If a belt breaks, the vertical arm of a take-out robot can fall 800 mm. This part, fixed to the back of the arm, lands on a buffer and must stop it.

- The falling mass is 14 kg. The polyurethane buffer is 20 mm in diameter, and the peak force is estimated at 21 kN, upward.
- The buffer's axis is 36.5 mm behind the arm's back and 6 mm to one side of its middle.
- The arm's aluminium back has four M6 threads, 9 mm deep: two rows, 14 mm between screws, 8 and 40 mm above the plane where the buffer strikes.
- A rail ends 10 mm below that plane; the arm's end plate begins 55 mm above it.
- It should survive one such fall and never matter otherwise.

Make 800 a year.

The fall brings 14 x 9.81 x 0.8 = 110 J. At a 21 kN peak, the buffer yields about 10 mm. The force acts 36.5 mm off the arm and tips the stop with 766 N m, so the length of its foot matters most.

A block only 16 mm long with one pair of screws would ask 766 / (2 x 0.008) = 48 kN of each. A heel that runs 48 mm up the arm gives the lower row a 40 mm lever, and then each of its screws takes about 9.5 kN.

The piece is milled from 6061 bar, 30 mm wide. Its post is 46 mm high, to cover the buffer almost fully, and its heel is 31 mm high. The post's screws are sunk 15 mm, so all four grip 31 mm and are the same length. The sunk holes leave only 2.5 mm behind the striking face. Each screw also takes about 21 / 4 = 5.3 kN of shear. The buffer pushes 6 mm off the middle, which twists the stop on the arm's back with 21 x 6 = 126 N m and brings the two screws on that side to about 6.2 kN. Each screw's thread in the arm is only 9 mm deep. I accept that for a single emergency blow, but it must be tested.

CAD program (build123d, mm):

```python
"""Drop stop."""

import math
from functools import cache
from build123d import *

UP, DOWN, LEFT, RIGHT, FORE, AFT = (Vector(v) for v in ((0, 0, 1), (0, 0, -1), (-1, 0, 0), (1, 0, 0), (0, -1, 0), (0, 1, 0)))
CUT = Mode.SUBTRACT
CLEAR = {3: 3.4, 4: 4.5, 5: 5.5, 6: 6.6, 8: 9, 12: 13.5, 16: 18}
SINK = {4: 8, 5: 9.5, 6: 11}
STOP_W = 30
STOP_L = 46
STOP_T = 16
STOP_SINK = 15
STOP_SCREWS = (-7, 7)
DROP_HEEL, DROP_ROWS = 48, (STOP_T / 2, 40)


def spot(point, way=UP, along=None):
    """A place whose z axis points that way."""
    return Location(Plane(origin=point, z_dir=way, x_dir=along))


def tangents(before, corner, after, radius):
    """Start, middle and end of the arc that rounds a corner."""
    a, b = (before - corner).normalized(), (after - corner).normalized()
    half = math.radians(a.get_angle(b)) / 2
    reach = radius / math.tan(half)
    return corner + a * reach, corner + (a + b).normalized() * (radius / math.sin(half) - radius), corner + b * reach


def outline(*corners, mode=Mode.ADD):
    """A closed sketch through (x, y) and (x, y, radius)."""
    points = [Vector(c[0], c[1]) for c in corners]
    arcs = [tangents(points[k - 1], p, points[(k + 1) % len(points)], c[2]) if len(c) > 2 else (p,) for k, (p, c) in enumerate(zip(points, corners))]
    edges = []
    for arc, following in zip(arcs, arcs[1:] + arcs[:1]):
        if len(arc) > 1:
            edges.append(Edge.make_three_point_arc(*arc))
        if (arc[-1] - following[0]).length > 1e-6:
            edges.append(Edge.make_line(arc[-1], following[0]))
    add(Face(Wire(edges)), mode=mode)


def window(x0, x1, y0, y1, radius=0, mode=Mode.ADD):
    outline(*[(x, y, radius) if radius else (x, y) for x, y in ((x0, y0), (x1, y0), (x1, y1), (x0, y1))], mode=mode)


def block(x0, x1, y0, y1, z0, z1, mode=Mode.ADD):
    with Locations(((x0 + x1) / 2, (y0 + y1) / 2, (z0 + z1) / 2)):
        Box(abs(x1 - x0), abs(y1 - y0), abs(z1 - z0), mode=mode)


def studs(points, way, d, length, mode=Mode.ADD):
    """Cylinders that stand on the points."""
    with Locations(*[spot(p, way) for p in points]):
        Cylinder(d / 2, length, align=(Align.CENTER, Align.CENTER, Align.MIN), mode=mode)


def drill(points, face, d, depth):
    """Holes into a face that looks that way."""
    studs(points, -face, d, depth, CUT)


def counterbore(points, face, m, depth, through):
    drill(points, face, CLEAR[m], through)
    drill(points, face, SINK[m], depth)


def stop_block(post, foot, foot_t, rows):
    with BuildPart() as stop:
        with BuildSketch():
            window(-STOP_W / 2, STOP_W / 2, *foot, 2)
        extrude(amount=STOP_L)
        block(-STOP_W / 2, STOP_W / 2, post[1], foot[1], foot_t, STOP_L, CUT)
        counterbore([(x, rows[0], STOP_L) for x in STOP_SCREWS], UP, 6, STOP_SINK, STOP_L)
        drill([(x, rows[1], foot_t) for x in STOP_SCREWS], UP, CLEAR[6], foot_t)
    return stop.part


@cache
def make_drop_stop():
    """Catches the sinking arm on its face at y = 0; y runs up the arm, and z away from its back, which is z = 0. With its long heel, a fall over the whole stroke (21 kN) asks 9.5 kN of a screw."""
    return stop_block((0, STOP_T), (0, DROP_HEEL), STOP_L - STOP_SINK, DROP_ROWS)


result = make_drop_stop()
```
